- The upright of a desk ornament, between a foot disc and a turned top piece.
- Datum: the floor of a round recess in the foot, 42 mm across and 0.7 mm deep, which centres the upright.
- The top piece seats 85.7 mm above that floor. It is 44 mm across there, with a spigot 39.6 mm across reaching 1.5 mm down. The two are to look like one piece.
- A hexagon nut, 8 mm across flats, runs down the middle. A socket must reach it from below.
- A central screw presses the upright onto the foot with 2 kN.
- Worst knock: 50 N sideways, 183 mm above the foot's top face.
- Painted steel foot, paint about 0.08 mm thick; the paint must not carry the clamping force.
- Indoors; 2,000 needed yearly.

A 44 mm steel tube with a 2 mm wall continues the line of the top piece, and its 40 mm bore takes the spigot and leaves room for the socket. The knock is no test of it: even at the thin spigot, 50 N × 183 mm / 1,026 mm³ is 8.9 MPa.

S235 welds well, so the upper end is left square for a seam that is dressed flush and powder coated.

The foot is turned down to a spigot 41.6 mm across and 0.9 mm long. It drops into the recess with 0.4 mm of play and stands on the floor, while the shoulder stays 0.2 mm above the foot. That is more than two coats of paint, so the shoulder carries nothing. The spigot's end face and the recess floor must be masked before coating, so that the 2 kN goes through bare metal. The spigot's ring of 102 mm² carries it at 20 MPa. The shoulder's outer edge is rounded by 1 mm.

The part in FreeCAD (millimetres):

```python
"""Column tube."""

import FreeCAD as App
import Part
from FreeCAD import Vector

column_d, column_h, top_edge, foot_edge = 44, 87.5, 2.5, 1
tube_wall = 2
spigot_play = 0.4
recess_d, recess_depth, coat_gap = 42, 0.7, 0.2  # the base centres the tube's spigot
tube_bore = column_d - 2 * tube_wall
tube_l = recess_depth + column_h - top_edge
spigot_d, spigot_l = recess_d - spigot_play, recess_depth + coat_gap

tube = Part.makeCylinder(column_d / 2, tube_l - spigot_l, Vector(0, 0, spigot_l))
foot = min(tube.Faces, key=lambda face: face.CenterOfMass.z)
tube = tube.makeFillet(foot_edge, foot.Edges)

spigot = Part.makeCylinder(spigot_d / 2, spigot_l)
bore = Part.makeCylinder(tube_bore / 2, tube_l)

result = tube.fuse(spigot).cut(bore).removeSplitter()
Part.show(result)
```
